A sensor mast stands on the 6 mm aluminium deck of a mobile robot. It is a solid bar, 20 mm wide (x) and 25 mm deep (y), 418 mm tall, and two M5 screws come up through the deck into its foot, at x 0, y ±6 from its centre. Allow for a careless hand that pushes its top with 30 N in any direction.

The deck alone would flex round those screws. Design what goes under it to spread the load.

Beside the mast a cable grommet, 35 mm across below the deck, is centred at x 42, y 12. Otherwise the underside is free for 60 mm all round. The M5 × 25 screws must still get 10 mm of thread in the mast. Dry interior, 30 a year.

The push makes 30 N × 0.418 m = 12.5 N m at the deck. A flat plate under the deck, clamped by the mast's own screws, passes that into a wider patch than two screw heads would.

The grommet's edge is 42 − 17.5 = 24.5 mm from the centre. I make the plate 44 mm wide, which clears it by 2.5 mm, and let it run 80 mm the other way, where there is room.

Thickness is bounded by the screws: 25 − 6 − 8 leaves 11 mm of thread. At 8 mm, if half the moment passes to each side of the screws, the stress across the 44 mm width, less one hole, is 6,270 / (38.5 × 8² / 6) = 15 MPa, so the plate is stiff rather than merely strong.

It is laser-cut from 5052 sheet with 6 mm corners. The two 5.5 mm holes are drilled in a jig. Out of sight and dry, it needs no finish.

The part in FreeCAD (millimetres):

```python
"""Mast backing."""

import FreeCAD as App
import Part
from FreeCAD import Vector

MAST_Y = 256
MAST_BACKING = (44, 80, 8)
CLEARANCE = {5: 5.5}

MAST_SCREWS = [(0, MAST_Y + s * 6) for s in (1, -1)]


def make_mast_backing():
    """Spreads the mast's moment under the deck."""
    width, length, thickness = MAST_BACKING
    piece = Part.makeBox(width, length, thickness, Vector(-width / 2, -length / 2, 0))
    corners = [e for e in piece.Edges if abs(e.Length - thickness) < 1e-6]
    piece = piece.makeFillet(6, corners)
    holes = [
        Part.makeCylinder(CLEARANCE[5] / 2, thickness + 2, Vector(x, y - MAST_Y, -1))
        for x, y in MAST_SCREWS
    ]
    return piece.cut(holes)


result = make_mast_backing()
Part.show(result)
```
